A joystick steers a key copier's table through a ball-ended rod. This part holds the rod end out beside the table. Origin: the table's top, midway between two 4 mm dowels that stand 6 mm out of it at y = ±13; x points left, y to the rear.

- M5 threads: (11, ±8) and (−6, 0). The table's flat top ends at x = 18.
- Rod end: ball centre at x = 136, y = 0, z = 59. Its M12 shank points toward the table and ends 54 mm from the ball. A lock nut 10.8 mm thick goes on it.
- Force at the ball: 230 N in any horizontal direction.
- Dowel spacing may vary by a few hundredths of a millimetre.
- A flat arm swings 42 mm above the table, within 66 mm of the point (−26, −27).
- A column stands 26 mm behind the origin when the table is fully back.
- 1,500 a year, painted to match the machine.

The ball hangs far outside the table, so this is an arm with an upright at its end. A casting in A356 aluminium gives both with little machining; 2° of draft lets it leave the mould.

The foot is 12 mm thick. It widens to 36 mm on the table, to surround the dowels and screws, and runs out 30 mm wide to the upright. A sideways 230 N acts 111 mm from the pad's edge: 230 × 111 over 12 × 30² / 6 gives 14 MPa. It also acts 53 mm above the middle of the foot's thickness and twists the foot: 230 × 53 over 0.258 × 30 × 12² gives 11 MPa of shear. Together they come to 24 MPa at most, well below the 80 MPa or so at which even untreated A356 yields. A rib, about 7 mm thick at its foot, braces the upright against pushes along the arm, and stays below the swinging arm.

The upright is 23 mm thick at its foot. A 28 mm spot face gives the lock nut a square seat, and the M12 thread behind it takes 12 mm of the shank, one full diameter.

One dowel meets a reamed hole and the other a slot pointing at it, so the varying spacing does no harm.

The model, in CadQuery:

```python
"""Bracket.

The origin is level with the table's top, under the middle of the upright.
x points right, toward the table: the brief's x is 86 minus this x. y and z are the brief's.
"""

import cadquery as cq

STOCK = 1.5
DRAFT = 2
DOWEL = (4, 12)
SLOT_PLAY, SLOT_SLACK = 0.02, 1  # of a dowel in its slot, across and along
EYE_Z = 59
BRACKET_T = 23
BRACKET_W = 30
BRACKET_FOOT = 12
BRACKET_PAD = (61, 103, 36)
BRACKET_SCREWS, BRACKET_DOWELS = [(75, -8), (75, 8), (92, 0)], [(86, -13), (86, 13)]
EYE_FACE = 8


def cast_bracket():
    foot_end = BRACKET_PAD[0] + 10
    foot = (
        cq.Workplane("XY", origin=((foot_end - BRACKET_T / 2) / 2, 0, -STOCK))
        .rect(foot_end + BRACKET_T / 2, BRACKET_W)
        .extrude(BRACKET_FOOT + STOCK, taper=DRAFT)
    )
    pad = (
        cq.Workplane("XY", origin=((BRACKET_PAD[0] + BRACKET_PAD[1]) / 2, 0, -STOCK))
        .placeSketch(
            cq.Sketch().rect(BRACKET_PAD[1] - BRACKET_PAD[0], BRACKET_PAD[2]).vertices().fillet(8)
        )
        .extrude(BRACKET_FOOT + STOCK, taper=DRAFT)
    )
    rib = (
        cq.Workplane("XZ")
        .polyline([(0, 6), (BRACKET_PAD[0] + 16, 6), (0, 47)])
        .close()
        .extrude(5, both=True)
        .intersect(cq.Workplane("XY").rect(200, 8).extrude(50, taper=DRAFT))
    )
    return (
        cq.Workplane("XY", origin=(0, 0, -STOCK))
        .rect(BRACKET_T, BRACKET_W)
        .extrude(EYE_Z + 12.5 + STOCK, taper=DRAFT)
        .faces(">Z")
        .edges("|X")
        .fillet(12)
        .union(foot)
        .edges(cq.selectors.NearestToPointSelector((BRACKET_T / 2, 0, BRACKET_FOOT)))
        .fillet(5)
        .union(pad)
        .union(rib)
    )


# The foot is machined flat at z = 0
below = cq.Workplane("XY", origin=(0, 0, -5)).box(300, 100, 10)
bracket = cast_bracket().cut(below)

# Counterbored screw holes
screw_holes = cq.Workplane("XY").pushPoints(BRACKET_SCREWS).circle(5.5 / 2).extrude(BRACKET_FOOT)
screw_seats = (
    cq.Workplane("XY", origin=(0, 0, BRACKET_FOOT - 5))
    .pushPoints(BRACKET_SCREWS)
    .circle(10 / 2)
    .extrude(5)
)
bracket = bracket.cut(screw_holes).cut(screw_seats)

# Tapped eye with its spot face
eye = cq.Workplane("YZ", origin=(-BRACKET_T / 2, 0, EYE_Z))
bracket = bracket.cut(eye.circle(12 / 2).extrude(BRACKET_T + 3))
bracket = bracket.cut(eye.circle(28 / 2).extrude(BRACKET_T / 2 - EYE_FACE))

# a hole and a slot, so that the distance between the dowels may stray
dowel_depth = DOWEL[1] / 2 + 1
drill_d, drill_depth = DOWEL[0] - 0.2, dowel_depth + 1
dowel_hole = (
    cq.Workplane("XZ")
    .polyline(
        [
            (0, 0),
            (DOWEL[0] / 2, 0),
            (DOWEL[0] / 2, dowel_depth),
            (drill_d / 2, dowel_depth),
            (drill_d / 2, drill_depth),
            (0, drill_depth + 0.18 * drill_d),
        ]
    )
    .close()
    .revolve(360, (0, 0), (0, 1))
    .translate((*BRACKET_DOWELS[0], 0))
)
dowel_slot = (
    cq.Workplane("XY")
    .pushPoints(BRACKET_DOWELS[1:])
    .slot2D(DOWEL[0] + SLOT_SLACK, DOWEL[0] + SLOT_PLAY, 90)
    .extrude(dowel_depth)
)

result = bracket.cut(dowel_hole).cut(dowel_slot)
```
